- In a ball launcher, a turntable brings one ball at a time over a drop hole, under a heap of loose balls. This part must keep a second ball from following the first.
- Datum: centre of the drop hole on the deck's top face; y rearward, z up, mm.
- Balls: 63.5 to 68.6 across, 58 g, resting on the deck until they drop. They arrive on a 63 radius about the turntable's axis at y −63.
- Fixing: four posts, tops at z 80, for 4.2 tapping screws at (±11, 63) and (±11, 75).
- A 9.5 post turns on the turntable's axis and leans outward high above the hole.
- Load: a column of about five balls, 3 N. A ball caught half in a pocket may push upward, and must not jam or be cut.
- Open to damp; 3,000 a year.

A rigid roof would trap a ball that is half in its pocket, so this is a leaf spring fixed at one end. Hard 301 strip, 0.91 mm thick, gives the spring and resists damp. It is laser-cut, bent and tumbled to spare the felt.

From the posts the leaf slopes down at 9° for 84 mm. Above the hole's centre it clears the largest ball by about 2 mm, and the slope sheds balls from above. The nose stops some 36 mm short of the turntable's axis, clear of the turning post.

The leaf narrows from 46 mm at its root to 30 mm. There both edges turn up by 25°, so a high ball slides under them and lifts the leaf. At the reliefs of these edges, 57 mm from the nose, the leaf is 26 mm wide. A push of 30 N up on the nose bends it there to 30 × 57 × 6 / (26 × 0.91²) = 480 MPa. The weakest section runs through the front pair of screw holes, 46 − 2 × 4.5 = 37 mm wide and 90 mm from the nose. It sees 30 × 90 × 6 / (37 × 0.91²) = 530 MPa, which hard strip takes without setting.

The model, in CadQuery:

```python
"""Drop guard. A leaf spring that roofs the drop hole, so that only the ball in the pocket falls. It slopes to shed balls, and its turned-up edges ride over one that is half in. The origin lies 98 ahead of the drop hole's centre and 80 above the deck, level with the posts' tops."""

import cadquery as cq

CLEAR = {3: 3.4, 4: 4.5, 5: 5.5, 6: 6.6, 8: 9}
GUARD_T = 0.91
GUARD_R = 4
GUARD_SCREWS = [(s * 11, y) for y in (161, 173) for s in (1, -1)]
GUARD_HALF, GUARD_ROOT_Y, GUARD_SLOPE, GUARD_LONG, GUARD_NOSE = 23, 155, 9, 84, 8
GUARD_WAIST, GUARD_WING, GUARD_WING_SPAN, GUARD_WING_RISE = 15, 6.5, (30, 70), 25


def outline(*points):
    """A flat sheet from corners (x, y) or (x, y, radius)."""
    sheet = cq.Workplane("XY").polyline([p[:2] for p in points]).close().extrude(GUARD_T)
    for x, y, *radius in points:
        if radius:
            corner = cq.selectors.NearestToPointSelector((x, y, GUARD_T / 2))
            sheet = sheet.edges("|Z").edges(corner).fillet(radius[0])
    return sheet


def fold(edge, long, angle):
    """A bend along an edge, and the flange's location beyond it. The edge's location has x along the edge from its middle, y outward."""
    height = GUARD_T + GUARD_R if angle > 0 else -GUARD_R
    bend = (
        cq.Workplane("XZ")
        .rect(long, GUARD_T, centered=(True, False))
        .revolve(abs(angle), (0, height, 0), (1 if angle > 0 else -1, height, 0))
    )
    turn = cq.Location((0, 0, height)) * cq.Location((0, 0, 0), (1, 0, 0), angle) * cq.Location((0, 0, -height))
    return bend.val().moved(edge), edge * turn


half, waist, rear, (near, far) = GUARD_HALF, GUARD_WAIST, GUARD_SCREWS[-1][1] + 7, GUARD_WING_SPAN

root = (
    outline((-half, GUARD_ROOT_Y), (half, GUARD_ROOT_Y), (half, rear, 5), (-half, rear, 5))
    .faces(">Z")
    .workplane(origin=(0, 0, 0))
    .pushPoints(GUARD_SCREWS)
    .hole(CLEAR[4])
)

# The sloping leaf
root_bend, leaf = fold(cq.Location((0, GUARD_ROOT_Y, 0), (0, 0, 1), 180), 2 * half, -GUARD_SLOPE)
right = [(half, 0), (half, near - 3, 3), (waist - 2, near - 3, 1.4), (waist - 2, near, 1.4), (waist, near), (waist, far), (waist - 2, far), (GUARD_NOSE, GUARD_LONG, 7)]
spring = outline(*right, *((-x, *rest) for x, *rest in right[::-1]))

# The turned-up edges
span = far - near
wing_edge = leaf * cq.Location((waist, (near + far) / 2, 0), (0, 0, 1), -90)
wing_bend, wing_leaf = fold(wing_edge, span, GUARD_WING_RISE)
flange = outline((-span / 2, 0), (span / 2, 0), (span / 2, GUARD_WING, 3), (-span / 2, GUARD_WING, 3))
wing = cq.Workplane(obj=wing_bend).union(cq.Workplane(obj=flange.val().moved(wing_leaf)))

result = (
    root.union(cq.Workplane(obj=root_bend))
    .union(cq.Workplane(obj=spring.val().moved(leaf)))
    .union(wing)
    .union(wing.mirror("YZ"))
)
```
